Cover for the electronics end of a robot's wrist joint, 500 a year, IP54, exposed to knocks.

The housing is a barrel of 100 outside, with a rim that slants 14° and is highest on the side of its port. Datum: where the barrel's centre line meets the rim's plane. Just inside the rim is a bored seat, 94 in diameter and down to 15 below the datum. A foam gasket lies on the rim, 1.3 thick when squeezed. Three posts with M3 threads end 18.7 above the datum, on a 59 circle whose centre lies 2 mm towards the port; one post points to the port. They are slender and must not take side knocks. M3x6 screws with 7 mm sealing washers are given. Wires rise to 28 above the datum on the side away from the port.

A closed shell with bosses and ribs is a moulding, and PC-ABS stands knocks. The wall is 2.5 mm, with 1° of draft on the outside.

The rim follows the housing's 14° slant. Its top lies 43 mm above the datum, which clears the wires. On the port's side a grooved bevel falls at 25° from a stepped edge.

Three wells lead down to the posts, each with a 2 mm floor that the short screws clamp, and wide enough for the sealing washers.

The posts would bend if the cap were struck from the side. So eight ribs reach 3 mm past the rim into the housing's seat, with 0.2 mm of play all round. A knock closes that play and goes into the housing. The ribs' tips are bevelled, so the cap finds its place without being seen from inside.

The model, in CadQuery:

```python
"""Small cap. z = 0 is the seam at the joint's output, and the port looks along +y; the brief's datum lies at (0, -2, 113)."""

from math import cos, radians, sin, tan
import cadquery as cq

LEAD = 0.5  # lead-in chamfer
CLEAR = 3.4  # for M3
CAP_SLANT = 14
CAP_WALL = 2.5
CAP_DRAFT = 1
CAP_GROOVES = 4
BEVEL, BEVEL_Y, BEVEL_STEP, BEVEL_GROOVE = 25, 3, 2, 0.8  # the cap falls towards the port: angle, its straight edge from the middle, that edge's height, grooves' depth
CAP_RIBS, CAP_RIB, CAP_TONGUE, CAP_PLAY, CAP_LEAD = 8, 2.8, 3, 0.4, 1.5  # ribs that reach into the housing and take knocks off the posts
FOAM_GAP = 1.3
PILOT = 2
POSTS = 3
POST_ANGLE = 90

barrel, off, seam, top, edge, wall = 100, 2, 113, 156, 6, 4
post_circle, boss_z = 59, 131.7
slant = radians(CAP_SLANT)
rim_low = seam - barrel / 2 * tan(slant)
cap_seat = barrel - 1.5 * wall


def cap_width(z, wall=0):
    return barrel - 2 * wall - 2 * (z - rim_low) * tan(radians(CAP_DRAFT))


def posts_of(z):
    return cq.Workplane("XY", origin=(0, 0, z)).polarArray(post_circle / 2, POST_ANGLE, 360, POSTS)


def cones(z, r1, r2):
    cone = cq.Solid.makeCone(r1, r2, top - boss_z)
    return posts_of(z).eachpoint(lambda loc: cone.moved(loc), True)


def drum(wall):
    low, high = rim_low - 5, top - wall
    return (
        cq.Workplane("XZ", origin=(0, -off, 0))
        .polyline([(0, low), (cap_width(low, wall) / 2, low), (cap_width(high, wall) / 2, high), (0, high)])
        .close()
        .revolve(360, (0, 0, 0), (0, 1, 0))
        .faces(">Z")
        .edges()
        .fillet(edge - wall)
    )


def grooves(body, face, depth):
    """The band of grooves on a cap's port side, from the face's origin."""
    pitch, flat = barrel / 16, cap_width(top) / 2 - edge - 1
    for k in range(CAP_GROOVES):
        y = (k + 0.6) * pitch
        length = round(2 * (flat**2 - (y + pitch / 3) ** 2) ** 0.5)
        groove = cq.Workplane(face).center(0, y).rect(length, round(0.6 * pitch, 1)).extrude(-depth, taper=30)
        body = body.cut(groove)
    return body


def bevelled_crown(wall=0):
    """Flat on the far half; behind a straight, stepped edge a grooved bevel falls to the port."""
    y, z, run = BEVEL_Y - off, top - BEVEL_STEP, barrel / 2
    bevel = (
        cq.Workplane("YZ", origin=(0, y - wall / 2, z - wall))
        .polyline([(0, 0), (run, -run * tan(radians(BEVEL))), (run, 2 * BEVEL_STEP), (-BEVEL_STEP, 2 * BEVEL_STEP)])
        .close()
        .extrude(barrel, both=True)
    )
    body = drum(wall).cut(bevel)
    if not wall:
        face = cq.Plane(origin=(0, y, z), xDir=(1, 0, 0), normal=(0, sin(radians(BEVEL)), cos(radians(BEVEL))))
        body = grooves(body, face, BEVEL_GROOVE)
    return body


def below_seam(offset):
    """All that lies under the slanted rim that the cap sits on."""
    plane = cq.Plane(origin=(0, -off, seam), xDir=(1, 0, 0), normal=(0, -sin(slant), cos(slant)))
    return cq.Workplane(plane).workplane(offset=offset).rect(2 * barrel, 2 * barrel).extrude(-barrel)


# the cap's room
room_top = top - CAP_WALL
ribs = (
    cq.Workplane("XY", origin=(0, -off, room_top))
    .polarArray(cap_seat / 2, 180 / CAP_RIBS, 360, CAP_RIBS)
    .rect(2 * wall + 1.5, CAP_RIB)
    .extrude(rim_low - 6 - room_top, taper=0.55)
)
room = bevelled_crown(CAP_WALL).cut(cones(boss_z, 5.6, 6)).cut(ribs)  # screw bosses and ribs

# the room that housing and gasket take
r = (cap_seat - CAP_PLAY) / 2
rim = below_seam(FOAM_GAP).cut(cq.Workplane("XY", origin=(0, -off, 0)).circle(r).extrude(top))

part = (
    bevelled_crown()
    .cut(cones(boss_z + PILOT, 3.8, 4.2))
    .cut(posts_of(boss_z).circle(CLEAR / 2).extrude(PILOT))
    .cut(room)
    .cut(rim)
    .cut(below_seam(-CAP_TONGUE))
)

# the ribs' lead-in
for k in range(CAP_RIBS):
    a = radians((k + 0.5) * 360 / CAP_RIBS)
    tip = cq.Plane(
        origin=(r * cos(a), r * sin(a) - off, seam + r * sin(a) * tan(slant) - CAP_TONGUE / cos(slant)),
        xDir=(cos(a), sin(a), 0),
        normal=(sin(a), -cos(a), 0),
    )
    part = part.cut(
        cq.Workplane(tip)
        .polyline([(LEAD, CAP_LEAD + LEAD), (-2 * CAP_LEAD, -CAP_LEAD), (LEAD, -CAP_LEAD)])
        .close()
        .extrude(CAP_RIB, both=True)
    )

result = part
```
